- The clear upper half of an oil-filled compass capsule, through which a card is read from above and from the side.
- Datum: the top of the polycarbonate floor's rim, z upward. The rim's land runs from radius 15.9 to 16.9. Inside it stands a spigot, 31.8 mm across and 1.0 high, with a 1.1 mm notch at 12 o'clock.
- The card's hem sweeps to radius 14.7. At 10° of tilt its edge rises to z 7.5.
- The card's hub, 3.3 mm across, tops out at z 6.9. It rests loose on a point, and may lift 0.7 mm at most when inverted.
- A 50 N thumb on top must not touch the hub.
- A turning ring leaves a bore of 35.2 mm, narrowing to 34.9 mm, up to z 9.7.
- A fixed line at 12 o'clock marks the heading.
- Silicone oil inside; sun and salt water outside.
- Yearly need: 100,000.

Clear, tough and weldable to the floor: that calls for polycarbonate, moulded in a polished tool. The gate goes in the side wall, clear of the lens and the weld face.

The cup is 34.6 mm across and 9.4 mm high, with a 1.3 mm wall that leans 1° inside and out. The lens is 1.6 mm thick, with its underside at z 7.8. Under it a small boss comes down to z 7.4, so an inverted hub lifts only 0.5 mm. The boss swells gently into the lens.

For a clamped disc of this size, closing 0.5 mm takes about 90 N. The wall gives a little, so I estimate 80 N, to be tested. At 1.3 mm the lens would allow only about 43 N.

A rib, 1.0 mm wide, fits the floor's notch and fixes the direction of the index line. The line is 0.3 mm wide and sunk 0.1 mm into the top.

The part in FreeCAD (millimetres):

```python
"""Cover. The top of the floor's rim, z 0 in the brief, is at z 3.9 here."""

from math import radians, tan
import FreeCAD as App
import Part
from FreeCAD import Vector

DRAFT = 1
LEAN = tan(radians(DRAFT))
CAPSULE_R, CAPSULE_Z, COVER_T, COVER_EDGE = 17.3, 13.3, 1.3, 1.6
LENS_T = 1.6  # it bears a thumb's 80 N before its boss meets the hub
INDEX_FROM, INDEX_TO, INDEX_DEPTH = 6.5, 15, 0.1
STOP_R, STOP_H, SWELL_R = 1, 0.4, 3.5  # the boss, 0.5 over the hub, that keeps the card on its pivot
KEY_W, KEY_H = 1, 0.6  # a rib in the cover keys its index line to the floor
WELD_Z = 3.9
MARK_W = 0.3
COVER_IN = CAPSULE_R - COVER_T


def fillet_rim(solid, corner, radius):
    """Fillet the circular edge that passes through a corner of the section."""
    rim = [
        e for e in solid.Edges
        if len(e.Vertexes) == 1 and e.Vertexes[0].Point.distanceToPoint(corner) < 1e-5
    ]
    return solid.makeFillet(radius, rim)


def key_section(width, depth, z):
    """Rectangle centred on the cover's inner wall."""
    x, y0, y1 = width / 2, COVER_IN - depth / 2, COVER_IN + depth / 2
    return Part.makePolygon([
        Vector(-x, y0, z), Vector(x, y0, z), Vector(x, y1, z), Vector(-x, y1, z), Vector(-x, y0, z),
    ])


ceiling, lean = CAPSULE_Z - LENS_T, (CAPSULE_Z - WELD_Z) * LEAN
outer, inner = Vector(CAPSULE_R - lean, 0, CAPSULE_Z), Vector(COVER_IN - lean, 0, ceiling)
section = Part.Face(Part.makePolygon([
    Vector(COVER_IN, 0, WELD_Z), Vector(CAPSULE_R, 0, WELD_Z), outer,
    Vector(0, 0, CAPSULE_Z), Vector(0, 0, ceiling - STOP_H),
    Vector(STOP_R, 0, ceiling - STOP_H), Vector(SWELL_R, 0, ceiling), inner,
    Vector(COVER_IN, 0, WELD_Z),
]))
cover = section.revolve(Vector(0, 0, 0), Vector(0, 0, 1), 360)
cover = fillet_rim(cover, outer, COVER_EDGE)
cover = fillet_rim(cover, inner, COVER_EDGE - COVER_T)

key_h = ceiling - WELD_Z
spread = 2 * key_h * LEAN
key = Part.makeLoft([
    key_section(KEY_W, 2 * KEY_H, WELD_Z),
    key_section(KEY_W + spread, 2 * KEY_H + spread, ceiling),
], True, True)

index_line = Part.makeBox(
    MARK_W, INDEX_TO - INDEX_FROM, INDEX_DEPTH,
    Vector(-MARK_W / 2, INDEX_FROM, CAPSULE_Z - INDEX_DEPTH),
)

result = cover.fuse(key).cut(index_line).removeSplitter()
Part.show(result)
```
